- Right side cover of a delivery robot's cabinet; removed for service, after the rear cover, by sliding it 8 mm back, then outward.
- Datum: x 0 and y 0 in the robot's middle, front negative; z 0 on the floor.
- Outer face flush at x 207. Sill at z 274, roof seam at z 926, rear cover from y 160.5.
- Lips behind the seams: the sill's at x 201.7 to 203.5, up to z 278; the roof's at x 204 to 205.3, down to z 923.
- Front frame: 3.8 mm pins at x 196, z 292, 830 and 900, pointing back from y −156 to −151.
- Rear post: rear face at y 157, M4 threads at x 180.5, z 340, 630 and 880, screwed from behind.
- Two steel stays, 3 thick, inner face at x 200.6, centred at z 470 and 650. Each has a window from y −131.5 to −119, 16.4 high.
- A door's fin runs at x 196.35, z 320 to 798. This panel forms the outer edge of its 5 mm slot.
- Hands push and pull the front edge. Temperature varies by 15 K.
- 3,000 robots a year, one each.

Hooks and the lugs for pins and screws all belong to the same cover, so it is one ABS moulding, 3 mm thick, with ribs 4 to 5 mm deep inside.

The long front edge has no screws. A return flange stiffens it and ends at x 198.85, where it forms the slot's edge from z 335 up. Two hooks pass through the stays' windows. As the panel slides forward, their fingers, 7 long and 1.6 thick, go behind the steel and keep the edge from being pulled out. The throat is 3.6 wide for the 3 mm stay.

The panel is 649 tall. Moulding scatter and warmth move its foot 0.9 mm against the screw at z 630, so only that screw has a round hole. The other screws and all pins lie in slots with 1.2 mm of play each way, and 1.3 mm is left open at sill and roof. A rebate in the head makes room for a lip behind the upper seam.

The part in CadQuery (millimetres):

```python
"""Right panel."""

import math
import cadquery as cq

SIDES = (1, -1)  # right, left
CLEAR = {3: 3.4, 4: 4.5, 5: 5.5, 6: 6.6, 8: 9}  # clearance holes, ISO 273
WIDTH, DEPTH = 420, 490
CORNER, CROWN = 80, 1100  # radii in plan
WALL = 3
DRAFT = 0.6
END_GAP = 1.3
SLOT_PLAY = 1.2
LAP = 3
LAP_T = 1.3
LAP_PLAY = 0.3
CABINET = (WIDTH / 2 - 3, DEPTH / 2, CORNER)
SILL_TOP = 274
DOOR_EDGE, PANEL_END = -160.5, 160  # y of the doors' edges and of the rear seam
JAMB = DOOR_EDGE + 1.5
CAP_STEP = ((-216, 948), (-195, 926))  # the cap's seam drops round the front corners
DATUM_Z = 630  # the row of screws that locates side panels and front frame
PANEL_SCREW_X, PANEL_SCREW_Z = 180.5, (340, DATUM_Z, 880)
PANEL_PIN_X, PANEL_PIN_Z = 196, (292, 830, 900)
RETURN_FOOT = 335  # a side panel's return flange is the guide slot's outer edge; under it the slot is wider
HOOK_Y = -131
HOOK = (7, 14, 1.6)
HOOK_PLAY = 0.2
MOUTH = JAMB + WALL
POST_X = 165
POST_SEAT = 7.5
LEVEL = (9.5, 52)  # the upper door's guide lies this far outside and behind the lower door's
RAIL_H = 10
CARRIAGE_SPAN = 120
DOORS = {"lower": (0, 525, 280, 942), "upper": (1, 707, -296, 287)}
CARRIER_T = 3
FIN = (2.3, CARRIAGE_SPAN + 62)
SLOT_W = 5
STAY_Z = (470, 650)
STAY_T = 3
STAY_GAP = 0.4


def upright(inset, z0, z1):
    """The cabinet's outline in plan, raised from z0 to z1: crowned ends, round corners, straight sides."""
    half_w, half_d, corner = CABINET
    x = half_w - corner
    hub = CROWN - half_d
    y = math.sqrt((CROWN - corner) ** 2 - x * x) - hub
    turn, r = math.atan2(y + hub, x), corner - inset
    (bx, by), (mx, my), (fx, fy) = [
        (x + r * math.cos(a), y + r * math.sin(a)) for a in (turn, turn / 2, 0)
    ]  # blend, middle, flank
    return (
        cq.Workplane("XY", origin=(0, 0, z0))
        .moveTo(-bx, -by)
        .threePointArc((0, inset - half_d), (bx, -by))
        .threePointArc((mx, -my), (fx, -fy))
        .lineTo(fx, fy)
        .threePointArc((mx, my), (bx, by))
        .threePointArc((0, half_d - inset), (-bx, by))
        .threePointArc((-mx, my), (-fx, fy))
        .lineTo(-fx, -fy)
        .threePointArc((-mx, -my), (-bx, -by))
        .close()
        .extrude(z1 - z0)
    )


def fin_x(door):
    """The middle of a fin's slot."""
    return carrier_x(door) + CARRIER_T + FIN[0] / 2 + 0.2


def carrier_x(door):
    """The carrier's inner face, on the carriage."""
    return POST_X + POST_SEAT + RAIL_H + DOORS[door][0] * LEVEL[0]


def guide_slot(door):
    """Foot and head of the slot that a fin runs in."""
    _, z, travel, _ = DOORS[door]
    return [z + travel / 2 - s * (abs(travel) + FIN[1] + 10) / 2 for s in SIDES]


PANEL_FOOT, PANEL_HEAD = SILL_TOP + END_GAP, CAP_STEP[1][1] - END_GAP
STAY_X = CABINET[0] - WALL - STAY_GAP - STAY_T  # the inner face of a stay's arm


def hook_throat(z):
    """The room between a hook's finger and the wall; its mouth has a lead-in."""
    finger, wall, tip = STAY_X - HOOK_PLAY, CABINET[0] - WALL, HOOK_Y - HOOK[0]
    return (
        cq.Workplane("XY", origin=(0, 0, z - HOOK[1]))
        .polyline([
            (wall, HOOK_Y), (finger, HOOK_Y), (finger, tip + 2),
            (finger - 0.7, tip), (finger - 0.7, tip - 1), (wall, tip - 1),
        ])
        .close()
        .extrude(2 * HOOK[1])
        .edges(cq.selectors.NearestToPointSelector((finger, HOOK_Y, z)))
        .fillet(0.5)
    )


def web(centre, size, reach):
    """A rib or lug that stands in from the wall, with draft."""
    root = CABINET[0] - WALL + 1
    return (
        cq.Workplane("ZY", origin=(root, centre[0], centre[1]))
        .rect(size[1], size[0])
        .extrude(root - reach, taper=DRAFT)
    )


def make_right_panel():
    foot, head, inner, slot_head = PANEL_FOOT, PANEL_HEAD, CABINET[0] - WALL, guide_slot("upper")[1] - END_GAP

    span = (
        cq.Workplane("XY")
        .box(WIDTH - inner + 10, PANEL_END - JAMB, 1000, centered=False)
        .translate((inner - 10, JAMB, 0))
    )
    panel = upright(0, foot, head).intersect(span).cut(upright(WALL, foot - 1, head + 1))
    # room for the cap's lip
    panel = panel.cut(upright(WALL - LAP_T - LAP_PLAY, head - LAP, head + 1))

    # the return flange
    panel = panel.union(
        web((JAMB + WALL / 2, (RETURN_FOOT + slot_head) / 2), (WALL, slot_head - RETURN_FOOT), fin_x("upper") + SLOT_W / 2)
    )
    for z in STAY_Z:  # hooks that reach through the stays
        panel = panel.union(
            web((HOOK_Y + (WALL - HOOK[0]) / 2, z), (HOOK[0] + WALL, HOOK[1]), STAY_X - HOOK_PLAY - HOOK[2])
        ).cut(hook_throat(z))
    for z in PANEL_PIN_Z:
        panel = panel.union(web((MOUTH + 1.6, z), (2.6, 22), PANEL_PIN_X - 5.5))
    for z in PANEL_SCREW_Z:
        panel = panel.union(web((PANEL_END - 1.8, z), (3, 40), PANEL_SCREW_X - 5.3))
    for y in (35, 85, 135):
        panel = panel.union(web((y, (foot + head) / 2), (1.8, head - foot - 10), inner - 5))
    for z in (foot + 5, foot + 95, foot + 285, foot + 465, head - 5):
        panel = panel.union(web((15, z), (260, 1.8), inner - 4))

    # slots for the frame's pins in front
    pins = (
        cq.Workplane("XZ", origin=(0, MOUTH + 3.5, 0))
        .pushPoints([(PANEL_PIN_X, z) for z in PANEL_PIN_Z])
        .slot2D(4.2 + 2 * SLOT_PLAY, 4.2, 90)
        .extrude(40)
    )
    # behind, a round hole for the middle screw and slots for the others
    rear = cq.Workplane("ZX", origin=(0, PANEL_END - 3.5, 0))
    datum = rear.center(DATUM_Z, PANEL_SCREW_X).circle(CLEAR[4] / 2).extrude(40)
    screws = (
        rear.pushPoints([(z, PANEL_SCREW_X) for z in PANEL_SCREW_Z if z != DATUM_Z])
        .slot2D(CLEAR[4] + 2 * SLOT_PLAY, CLEAR[4])
        .extrude(40)
    )
    return panel.cut(pins).cut(datum).cut(screws)


result = make_right_panel()
```
